A titanium cylinder, 160 mm across, stands upright in two open saddles on a lander's carriage. This part closes a saddle round it and is opened by hand on deck, often with gloves on.

Measured from the cylinder's axis, in the direction in which the cylinder leaves:

- The saddle's jaws end at 9 mm.
- A hinge leaf on one side has two M3 screws, at 24 and 35 mm. A latch's catch plate on the other has two, at 27.5 mm, 5.5 mm above and below the middle. Both lie on flats 93 mm from the axis.
- A rubber ring on the cylinder, 163.6 mm across outside, sits 4 mm above the saddle's middle. It is to be squeezed 0.8 mm.

The saddle is 22 mm thick. The latch pulls between 160 and 410 N. The part sees sun, salt water, 600 bar and temperatures from 2 to 40 °C. Four are needed a year.

The ring's squeeze fixes the bore: 163.6 − 2 × 0.8 = 162 mm. Inside the strap the cylinder itself then has 1 mm of air, and only rubber touches it; a tongue in the lower saddle carries its weight.

The strap is as thick as the saddle, 22 mm, and starts 15 mm from the axis. The 6 mm gap to the jaws lets the latch go on pulling until the rubber is squeezed. The band is 7 mm thick at its thinnest. At 410 N the plain pull is 410 / (7 × 22) = 2.7 MPa. But the latch acts about 14 mm outside the band's middle, so bending can add up to 410 × 14 / 180 = 32 MPa where the rubber doesn't take it up. Acetal bears about twice that before it yields, though it will creep a little.

Acetal takes up little water, keeps its size and doesn't scratch the titanium. It must be a black, UV-stabilised grade, since plain acetal turns brittle in the sun. The outline is one flat shape, so it is routed from plate, with no tool to pay for.

At both ends the ring thickens into flats for hinge and catch plate, deep enough for M3 threads of 8.5 mm. A lug 22 mm wide stands out to 108 mm from the axis, as a grip to swing the strap by.

The part in CadQuery (millimetres):

```python
"""Saddle strap."""

import math
import cadquery as cq

SIDES = (-1, 1)


def polar(radius, angle, z=0):
    return cq.Vector(radius * math.cos(math.radians(angle)), radius * math.sin(math.radians(angle)), z)


SADDLE_T = 22
SADDLE_D = 176
LATCH_ANGLE, PAD_R, PAD_SPAN, SLIT_W, SLIT_AT = -124, 93, (-38, 34), 6, 12
HINGE_PAD_SPAN = (-17, 41)
HINGE_HOLES = (12, 23)
STRAP_LUG_ANGLE = 160
STRAP_LUG_REACH = 108
STRAP_LUG_W = 22
SADDLE_FILLET = 8
HOOK_AT = 19.5
CATCH_HOLE_X = 8
CATCH_PITCH = 11
CYLINDER_D = 160
SADDLE_GAP = 1
SADDLE_BORE = CYLINDER_D + 2 * SADDLE_GAP
THREAD, THREAD_DEPTH = 3, 8.5
TAP_DRILL, TAP_DRILL_DEPTH = 2.5, 10
CATCH_HOLES = [(HOOK_AT + CATCH_HOLE_X, s * CATCH_PITCH / 2) for s in SIDES]
LEAF_HOLES = [(SLIT_AT + x, 0) for x in HINGE_HOLES]
SADDLE_OPENING = polar(1, LATCH_ANGLE - 90)  # the way that the cylinder leaves its saddles
SADDLE_LATCH, SADDLE_HINGE = [
    cq.Plane(origin=polar(PAD_R, angle), xDir=SADDLE_OPENING, normal=polar(1, angle))
    for angle in (LATCH_ANGLE, LATCH_ANGLE + 180)
]


def prism(corners):
    return cq.Workplane("XY").polyline([(p.x, p.y) for p in corners]).close().extrude(SADDLE_T / 2, both=True)


def strap_blank():
    """A disc with flat pads for latch and hinge, and a lug to swing the strap by."""
    near = [
        SADDLE_LATCH.toWorldCoords((x, 0, z))
        for x, z in ((PAD_SPAN[0] - 14, -24), (PAD_SPAN[1] + 14, -24), (PAD_SPAN[1], 0), (PAD_SPAN[0], 0))
    ]
    far = [
        SADDLE_HINGE.toWorldCoords((x, 0, z))
        for x, z in (
            (HINGE_PAD_SPAN[0], -24),
            (HINGE_PAD_SPAN[0], 0),
            (HINGE_PAD_SPAN[1], 0),
            (HINGE_PAD_SPAN[1] + 8, -24),
        )
    ]
    lug = (
        cq.Workplane("XY")
        .transformed(rotate=(0, 0, STRAP_LUG_ANGLE))
        .center(CYLINDER_D / 2, 0)
        .slot2D(2 * (STRAP_LUG_REACH - CYLINDER_D / 2), STRAP_LUG_W)
        .extrude(SADDLE_T / 2, both=True)
    )
    blank = (
        cq.Workplane("XY")
        .circle(SADDLE_D / 2)
        .extrude(SADDLE_T / 2, both=True)
        .union(prism(near))
        .union(prism(far))
        .union(lug)
    )
    roots = [near[1], far[-1], *[polar(SADDLE_D / 2, STRAP_LUG_ANGLE + s * 7) for s in SIDES]]
    uprights = blank.edges("|Z")
    edges = [uprights.edges(cq.selectors.NearestToPointSelector(p.toTuple())).val() for p in roots]
    return blank.newObject(edges).fillet(SADDLE_FILLET)


# the strap's side of the slit
strap_side = (
    cq.Workplane(cq.Plane(origin=SADDLE_OPENING * (SLIT_AT + SLIT_W / 2), xDir=(0, 0, 1), normal=SADDLE_OPENING))
    .rect(2 * SADDLE_T, 2 * SADDLE_D)
    .extrude(SADDLE_D)
)
bore = cq.Workplane("XY").circle(SADDLE_BORE / 2).extrude(SADDLE_T, both=True)

strap = strap_blank().intersect(strap_side).cut(bore)

# threads stand at their major diameter
for pad, holes in ((SADDLE_LATCH, CATCH_HOLES), (SADDLE_HINGE, LEAF_HOLES)):
    strap = (
        strap.copyWorkplane(cq.Workplane(pad))
        .pushPoints(holes)
        .hole(TAP_DRILL, TAP_DRILL_DEPTH)
        .pushPoints(holes)
        .hole(THREAD, THREAD_DEPTH)
    )

result = strap
```
